In a robot's belt drive, the belt pulls two brackets towards each other and would bow the guide shaft that carries them. A straight member between the brackets has to take about 120 N of compression instead. One bracket offers a blind seat 8 mm deep; the other has a through hole 19 mm long with an M3 set screw 10.5 mm in from its near end. Their facing sides are 326 mm apart, and both holes are bored to suit the member. An arm on the belt passes 5.1 mm from its axis along most of its length. The brackets' spacing varies by a few tenths from one robot to the next. It works on damp benches, bare or coated; 30 are made each year.

A plain rod does this, and its diameter follows from buckling. Over 326 mm with pinned ends, π²EI/L² gives about 550 N for 5 mm of steel, over four times the load. A 4 mm rod would give 225 N, less than twice. At 5 mm, the passing arm still has 2.6 mm of room.

Length is 350 mm: 8 in the blind seat, 326 free and 16 in the through hole. The end stops 3 mm inside the far face, well past the set screw. Since the set screw grips anywhere on the plain surface, differences in spacing need no adjustment or thread.

I take drawn 303 stainless bar, which needs no coating in damp air. It is sawn, faced, and chamfered 0.5 mm at both ends so that it enters its holes.

The part in build123d (millimetres):

```python
"""Belt strut."""

from functools import cache
from build123d import *

STRUT_D = 5
STRUT_L = 350


def half_section(profile):
    """The face to revolve about z, from (radius, z) corners."""
    return Face(Wire.make_polygon([(r, 0, z) for r, z in profile]))


def turned(profile):
    with BuildPart() as piece:
        revolve(half_section(profile), Axis.Z)
    return piece.part


def shaft_profile(d, length):
    return [(0, 0), (d / 2 - 0.5, 0), (d / 2, 0.5), (d / 2, length - 0.5), (d / 2 - 0.5, length), (0, length)]


@cache
def make_belt_strut():
    return turned(shaft_profile(STRUT_D, STRUT_L))


result = make_belt_strut()
```
